A small servo's case is open at the bottom, and this part closes it and keeps the contents in place. Measure from the seam plane, x from mid-length. The case is 35.5 x 15 mm with 0.95 mm walls. Four 1.4 x 22 mm screws on 32.2 x 11.8 mm, with 2.5 mm heads, pass 15.5 mm of case in bosses 3.2 mm across, which reach down to the seam, and must grip at least 5.5 mm beyond it. Inside, the underside of a 12.7 mm wide circuit board lies 5.4 mm above the seam, free near its long edges at x = -11.2 and -1.2. A 12 mm motor at x = 10.55 has its rear face 1.1 mm above the seam, with a 4 mm boss in the middle and solder tags 3.9 mm to each side across the case, reaching 0.2 mm below the seam. At the end x = -17.75 a rubber lead grommet, 1.75 mm deep and 6.4 mm wide, stands on the seam, and its wires run inward 0.8 mm above the seam. The servo is splashed at times. We need 100,000 a year.

Only clamping and light contact loads act here, so a thin moulding in PBT with 30% glass is enough. It is 1.8 mm thick, with a floor of 1.3 mm. The 0.5 mm recess clears the motor's tags by 0.3 mm.

The screw length sets the head seats: 22 - 15.5 - 5.5 leaves at most 1.0 mm under the head, and I use 0.9 mm. The seats are open at the corners.

A lip 0.9 mm high fits inside the case wall with 0.03 mm of play, to locate the cover and make a splash step. It is interrupted at the grommet, where a low rib stops the grommet from being pushed inward.

Four posts end 0.2 mm short of the board. Two more stand behind the motor, 8.6 mm apart along the case, so they miss both its rear boss and its tags. They also stop 0.2 mm short, so that the cover closes on its seam and not on the contents.

The part in CadQuery (millimetres):

```python
"""Bottom cover. z = 0 is its outer face and z runs up into the case, so the seam plane lies at z = 1.8."""

import cadquery as cq

LENGTH = 35.5
WIDTH = 15.0
CORNER_R = 1.2
COVER_SEAM, DECK = 1.8, 17.3
SEAM_CHAMFER, COVER_CHAMFER = 0.15, 0.5
SCREW_PITCH = (32.2, 11.8)  # leaves 0.8 of wall outside each tunnel
HEAD_SEAT, NOTCH_R = 0.9, 1.35
DIMPLE_D, DIMPLE_H, SPRUE_D = 2.0, 0.15, 1.0
WALL = 0.95
RIB = 0.9
FLOOR = 1.3
DECK_T = 1.4
UNDER_DECK = DECK - DECK_T
LIP_T = 0.8
LIP_H = 0.9
LIP_PLAY = 0.03
TUNNEL_D = 1.5
SCREW_BOSS_R = 1.6
STEEL_R, ROOT_R = 0.4, 0.25  # radii on a core's upright corners and round its end
# Gears: module, teeth
MOTOR_PINION, FIRST_WHEEL = (0.3, 9), (0.3, 40)
THIRD_PINION, OUTPUT_WHEEL = (0.4, 16), (0.4, 31)
OUTPUT_X = -6.2
MIDDLE_X = OUTPUT_X + OUTPUT_WHEEL[0] * (OUTPUT_WHEEL[1] + THIRD_PINION[1]) / 2
MOTOR_X = MIDDLE_X + FIRST_WHEEL[0] * (FIRST_WHEEL[1] + MOTOR_PINION[1]) / 2
RELIEF = 0.2
END_PLAY = 0.2
MOTOR_L = 13.0
MOTOR_POST_D = 1.4
MOTOR_POST_PITCH = 8.6
BOARD_Z = 7.2
LEDGE_XS = (OUTPUT_X - 5.0, OUTPUT_X + 5.0)
LEAD_D = 1.2
NOTCH_W = 5.2
NOTCH_H = 2.8
GROMMET_FLANGE = 0.8
GROMMET_RIM = 0.6
LEAD_Z = COVER_SEAM + NOTCH_H / 2


def level(z):
    return cq.Workplane("XY", origin=(0, 0, z))


def drafted(plan, start, end, angle):
    """A plan extruded from height start, where it has its size, to end, where draft has narrowed it."""
    return level(start).placeSketch(plan).extrude(end - start, taper=angle)


def room(wall, inset=0):
    """Plan of the inside of the case, between its walls and four screw bosses."""
    # Each circle starts on its outer side, clear of the plan
    bosses = [
        cq.Location((side * SCREW_PITCH[0] / 2, y, 0), (0, 0, 1), turn)
        for side, turn in ((1, 0), (-1, 180))
        for y in (-SCREW_PITCH[1] / 2, SCREW_PITCH[1] / 2)
    ]
    return (
        cq.Sketch()
        .rect(LENGTH - 2 * (wall + inset), WIDTH - 2 * (wall + inset))
        .push(bosses)
        .circle(SCREW_BOSS_R + inset, mode="s")
        .reset()
        .vertices()
        .fillet(STEEL_R)
    )


def lip(wall, gap_x, gap_l, gap_w, angle):
    """A locating lip that follows the inside of a wall, but for one gap."""
    top = COVER_SEAM + LIP_H
    gap = cq.Sketch().push([(gap_x, 0)]).rect(gap_l, gap_w).reset()
    return (
        drafted(room(wall, LIP_PLAY), COVER_SEAM, top, angle)
        .cut(drafted(room(wall, LIP_PLAY + LIP_T), COVER_SEAM, top, -angle))
        .cut(drafted(gap, COVER_SEAM, top, -angle))
    )


case_plan = cq.Sketch().rect(LENGTH, WIDTH).reset().vertices().fillet(CORNER_R)
cover = (
    drafted(case_plan, COVER_SEAM, 0, 2)
    .faces("<Z").edges().chamfer(COVER_CHAMFER)
    .faces(">Z").edges().chamfer(SEAM_CHAMFER)
)

# Open seats for the screw heads
notches = (
    cq.Sketch()
    .rarray(SCREW_PITCH[0] + 2 * NOTCH_R, SCREW_PITCH[1] + 2 * NOTCH_R, 2, 2)
    .rect(4 * NOTCH_R, 4 * NOTCH_R)
    .reset()
    .vertices()
    .fillet(NOTCH_R)
)
cover = cover.cut(drafted(notches, 0, HEAD_SEAT, 2))
cover = cover.cut(level(0).rarray(*SCREW_PITCH, 2, 2).circle(TUNNEL_D / 2).extrude(COVER_SEAM))

# Dimple round the gate
cover = cover.cut(level(0).circle(DIMPLE_D / 2).circle(SPRUE_D / 2).extrude(DIMPLE_H))

# Recess, locating lip and four posts that keep the board on its ledges
recess = drafted(room(WALL, LIP_PLAY + LIP_T), COVER_SEAM, FLOOR, 2).faces("<Z").edges().fillet(ROOT_R)
cover = cover.cut(recess)
cover = cover.union(lip(WALL, -LENGTH / 2, 5, NOTCH_W + 2 * GROMMET_RIM + 0.2, 3))
post_y = (WIDTH - 2 * WALL - 1.5) / 2
posts = (
    cq.Sketch()
    .push([(x, y) for x in LEDGE_XS for y in (-post_y, post_y)])
    .rect(1.6, 1.2)
    .reset()
    .vertices()
    .fillet(0.3)
)
cover = cover.union(drafted(posts, FLOOR, BOARD_Z - END_PLAY, 1))

# Two posts that keep the motor in its cradle, and a rib behind the grommet
for x in (MOTOR_X - MOTOR_POST_PITCH / 2, MOTOR_X + MOTOR_POST_PITCH / 2):
    motor_post = cq.Solid.makeCone(
        MOTOR_POST_D / 2,
        MOTOR_POST_D / 2 - 0.05,
        UNDER_DECK - MOTOR_L - END_PLAY - FLOOR,
        pnt=cq.Vector(x, 0, FLOOR),
    )
    cover = cover.union(cq.Workplane(obj=motor_post))
rib = (
    cq.Sketch()
    .push([(WALL + GROMMET_FLANGE - LENGTH / 2 + RIB / 2, 0)])
    .rect(RIB, NOTCH_W)
    .reset()
)
cover = cover.union(drafted(rib, FLOOR, LEAD_Z - LEAD_D / 2 - RELIEF, 1))

result = cover
```
